This link joins the forearm's roll joint to the wrist of a rover's arm; one is needed a year, for dry, dusty ground. Measured from the face of the roll actuator's 100 mm ring, with x along the forearm, that actuator's output hub is 76 mm across and 16 mm high, with eight radial M4 threads at x = 8.5, and can't be reached from inside; the wrist axis crosses at x = 147, parallel to z, and its 78 mm actuator has a spigot 62 mm across that reaches from z = 20 to z = -8, with four M4 threads and four 4 mm dowels at 26.5 mm radius in its end. Behind that end its brake and circuit board, 40 mm across, reach on to z = -32. The hand's link swings ±95° about the wrist axis, 42 mm in radius and above z = 32 near it but down to z = -39 farther out, a 4 mm cable must pass from joint to joint, and the drives peak at 80 Nm at the root and 20 Nm at the wrist.

The two seats lie at right angles and a cable runs between them, so I want one hollow piece. For a single arm that means PA12 powder, with the torque-carrying holes reamed afterwards.

The wall is 3 mm. The neck leans to the far side of the wrist: at x = 116 it spans only z = -54 to -6, which leaves the hand's link free to swing.

At the root no key gets inside, so eight screws enter from the side through 4.1 mm holes in a solid collar. At 80 Nm each bears 235 N on 8.8 mm of nylon, about 7 MPa. The wrist's spigot sits in a barrel with an 8 mm floor. Four dowels take its torque: 20 Nm at 26.5 mm is 189 N each, or 12 MPa on 4 mm of length. Their holes are 4.1 mm, so a replacement actuator fits, at the price of a little play. Openings in the opposite wall let a key reach the four case screws. Left open, these four and the eight 5 mm holes beside them would let the dust in right over the actuator's brake and board. So once the screws are tight, all twelve are closed with a 70 mm round patch of cloth tape, centred on the wrist axis. The holes reach out to 31 mm from that axis, which leaves the tape a rim of about 4 mm to stick by. Whoever changes the actuator peels the patch off and puts on a new one. Shallow grooves mark the outside.

The model, in CadQuery:

```python
"""Forearm shell."""

import math
import cadquery as cq

ROLL_TO_WRIST = 147
LARGE_R, LARGE_HUB, LARGE_FLOOR = 50, 16, 7.5
SMALL_R, SMALL_RING, SMALL_FACE, SMALL_BRAKE, SMALL_DOWEL = 39, 12, 32, 20, 4
SPIGOT = 28
SPIGOT_STEP = 8
DOWEL_PLAY = 0.1
WALL, GAP, PRINT_FIT, SEAM_W, SEAM_DEPTH = 3, 0.5, 0.4, 1.2, 0.8
CLEAR = {2: 2.4, 3: 3.4, 4: 4.5, 5: 5.5, 6: 6.6, 8: 8.5}


def section(x, y0, y1, z0, z1, n):
    """The outline across X at x. n: 2 an ellipse, 3 full."""
    y, z, edges = (y0 + y1) / 2, (z0 + z1) / 2, []
    turns = [k * math.pi / 400 for k in range(401)]
    for high in (z1 - z, z0 - z):
        fine = [cq.Vector(x, y + (y1 - y) * math.copysign(abs(math.cos(t)) ** (2 / n), math.cos(t)), z + high * (abs(math.sin(t)) ** (2 / n) if 0 < k < 400 else 0)) for k, t in enumerate(turns)]
        run = [0]
        for a, b in zip(fine, fine[1:]):
            run.append(run[-1] + (b - a).Length)
        points = [fine[0]]
        for k in range(1, 12):
            s = run[-1] * k / 12
            i = sum(r <= s for r in run) - 1
            points.append(fine[i] + (fine[i + 1] - fine[i]) * ((s - run[i]) / (run[i + 1] - run[i])))
        points.append(fine[-1])
        ways = [cq.Vector(0, 0, math.copysign(run[-1] / 12, way * high)) for way in (1, -1)]
        edges.append(cq.Edge.makeSpline(points, tangents=ways, parameters=list(range(13)), scale=False))
    return cq.Wire.assembleEdges(edges)


def pebble(row, way):
    """Rows that close a link round the joint axis on which the given row lies, from the tip inward."""
    x, y0, y1, z0, z1, n = row
    r, z = (y1 - y0) / 2, (z0 + z1) / 2
    rows = []
    for f in (0.12, 0.2, 0.3, 0.4, 0.5, 0.6, 0.7, 0.8, 0.87, 0.93, 0.97, 0.99):
        out = math.sqrt(1 - f * f)
        thick = (z1 - z) * (1 - out ** n) ** (1 / n)
        rows.append((x + way * r * out, -r * f, r * f, z - thick, z + thick, 2 + (n - 2) * f))
    return rows


def even(rows):
    """Rows at even steps, on curves that pass through the given ones and never overshoot them."""
    steps = [math.hypot(b[0] - a[0], max(abs(v - u) for u, v in zip(a[1:5], b[1:5]))) for a, b in zip(rows, rows[1:])]
    rates = [[(v - u) / h for u, v in zip(a, b)] for a, b, h in zip(rows, rows[1:], steps)]
    slopes = [rates[0], *([2 * p * q / (p + q) if p * q > 0 else 0 for p, q in zip(a, b)] for a, b in zip(rates, rates[1:])), rates[-1]]
    out, count = [], min(max(round(sum(steps) / 13), 20), 40)
    for i in range(count):
        s, k = i * sum(steps) / (count - 1), 0
        while k < len(steps) - 1 and s > steps[k]:
            s, k = s - steps[k], k + 1
        t, h = s / steps[k], steps[k]
        out.append([(1 + 2 * t) * (1 - t) ** 2 * a + t * (1 - t) ** 2 * h * p + t * t * (3 - 2 * t) * b + t * t * (t - 1) * h * q
                    for a, b, p, q in zip(rows[k], rows[k + 1], slopes[k], slopes[k + 1])])
    return out


def body(rows, wall=0):
    """A smooth solid through rows (x, y0, y1, z0, z1, n), closed round the joint at its tip. With wall: the room inside."""
    if wall:
        slope = lambda k, i: (rows[k + 1][i] - rows[k - 1][i]) / (rows[k + 1][0] - rows[k - 1][0]) if 0 < k < len(rows) - 1 else 0
        rows = [(r[0], *(r[i] + wall * math.hypot(1, slope(k, i)) * (1 if i % 2 else -1) for i in range(1, 5)), r[5]) for k, r in enumerate(rows)]
    rows = rows + pebble(rows[-1], 1)[::-1]
    return cq.Workplane(obj=cq.Solid.makeLoft([section(*row) for row in even(rows)]))


FOREARM_ROWS = [(GAP, -50, 50, -50, 50, 2), (22, -49, 49, -49, 49, 2), (55, -40, 40, -46, 42, 2), (82, -35, 35, -48, 37, 2.1), (100, -33, 33, -52, 24, 2.3), (116, -34, 34, -54, -6, 2.7),
                (132, -39, 39, -54, -22, 3), (ROLL_TO_WRIST, -42, 42, -54, -22, 3)]

SEAT_T, ROLL_FLOOR, SIDE_SINK, SIDE_HOLE, HUB_SIDE_Z = 8, 4, 3, 4.1, 8.5
HUB_SIDE = [22.5 + 45 * k for k in range(8)]
BARREL_SEAM, BARREL_ARC = 12, 250

# Heights at the wrist joint
mouth = SMALL_FACE - SMALL_RING
floor = mouth - SPIGOT
under = floor - SEAT_T
deep = -34


def wrist(z):
    """A workplane across the wrist joint's axis."""
    return cq.Workplane("XY", origin=(ROLL_TO_WRIST, 0, z))


# The room inside, clear of both seats
hollow = (
    body(FOREARM_ROWS, WALL)
    .cut(cq.Workplane("YZ", origin=(-1, 0, 0)).circle(60).extrude(LARGE_HUB + ROLL_FLOOR + 1))
    .cut(wrist(under).circle(SMALL_R + 5 + WALL).extrude(SMALL_FACE + 60 - under))
    .union(wrist(deep - 4).circle(SMALL_R - 4.5).extrude(under - deep + 4))
)

# The shell carries the case of the next joint in a barrel
shell = (
    body(FOREARM_ROWS)
    .cut(wrist(mouth).circle(SMALL_R + 5).extrude(SMALL_FACE + 60 - mouth))
    .union(wrist(deep).circle(SMALL_R).extrude(mouth - deep))
    .cut(hollow)
)

# The seat of the output hub: its bore with a lead-in, and the way for its cable
r = LARGE_R - 12 + PRINT_FIT / 2
hub_bore = (
    cq.Workplane("XY")
    .polyline([
        (0, 0), (0, r + 0.8), (GAP, r + 0.8), (GAP + 0.8, r), (LARGE_HUB, r),
        (LARGE_HUB, LARGE_R - 28), (LARGE_HUB + LARGE_FLOOR + 1, LARGE_R - 28), (LARGE_HUB + LARGE_FLOOR + 1, 0),
    ])
    .close()
    .revolve(360, (0, 0), (1, 0))
)
shell = shell.cut(hub_bore)

# Holes that go inward from the side to the hub
sink_r = LARGE_R - SIDE_SINK
side_depth = 12 - SIDE_SINK + 0.5
side_hole = (
    cq.Workplane("XY", origin=(HUB_SIDE_Z, 0, sink_r - side_depth)).circle(SIDE_HOLE / 2).extrude(side_depth)
    .union(cq.Workplane("XY", origin=(HUB_SIDE_Z, 0, sink_r)).circle(8.2 / 2).extrude(3 + SIDE_SINK))
)
for angle in HUB_SIDE:
    shell = shell.cut(side_hole.rotate((0, 0, 0), (1, 0, 0), angle))

# The seat of the case: its spigot's bore with a lead-in, and the way for its brake
r = SMALL_R - SPIGOT_STEP + PRINT_FIT / 2
case_bore = (
    cq.Workplane("XZ", origin=(ROLL_TO_WRIST, 0, 0))
    .polyline([
        (0, under - 1), (SMALL_BRAKE + 1, under - 1), (SMALL_BRAKE + 1, floor), (r, floor),
        (r, mouth - 0.8), (r + 0.8, mouth), (r + 0.8, mouth + 1), (0, mouth + 1),
    ])
    .close()
    .revolve(360, (0, 0), (0, 1))
)
case_r = SMALL_R - 12.5
shell = (
    shell.cut(case_bore)
    .cut(wrist(under - 1).polarArray(case_r, 75, 360, 4).circle((SMALL_DOWEL + DOWEL_PLAY) / 2).extrude(SEAT_T + 1))
    .cut(wrist(under - 1).polarArray(case_r, 45, 360, 4).circle(CLEAR[4] / 2).extrude(SEAT_T + 1))
)

# Once the screws are tight, a 70 mm round patch of cloth tape closes these twelve holes
bottom = SMALL_FACE - 100
shell = (
    shell.cut(wrist(bottom).polarArray(case_r, 45, 360, 4).circle(3.8).extrude(under - bottom))
    .cut(wrist(bottom).polarArray(SMALL_R - 10.5, 0, 360, 4).circle(2.5).extrude(deep - 5 - bottom))
    .cut(wrist(bottom).polarArray(13, 45, 360, 4).circle(2.5).extrude(deep - 5 - bottom))
)

# Seams in the skin
under_skin = body(FOREARM_ROWS, SEAM_DEPTH)
neck_seam = cq.Workplane("XY").box(SEAM_W, 150, 150).translate((84, 0, 0))
round_seam = cq.Workplane("XZ", origin=(46, 20, 0)).circle(34 / 2 + SEAM_W).circle(34 / 2).extrude(-40)
for seam in (neck_seam, round_seam):
    shell = shell.cut(seam.cut(under_skin))

# The seam round the barrel
barrel_groove = (
    cq.Workplane("XZ", origin=(ROLL_TO_WRIST, 0, 0))
    .moveTo(SMALL_R - SEAM_DEPTH, mouth - BARREL_SEAM)
    .rect(SEAM_DEPTH + 1, SEAM_W, centered=False)
    .revolve(BARREL_ARC, (0, 0), (0, 1))
    .rotate((ROLL_TO_WRIST, 0, 0), (ROLL_TO_WRIST, 0, 1), -BARREL_ARC / 2)
)

result = shell.cut(barrel_groove)
```
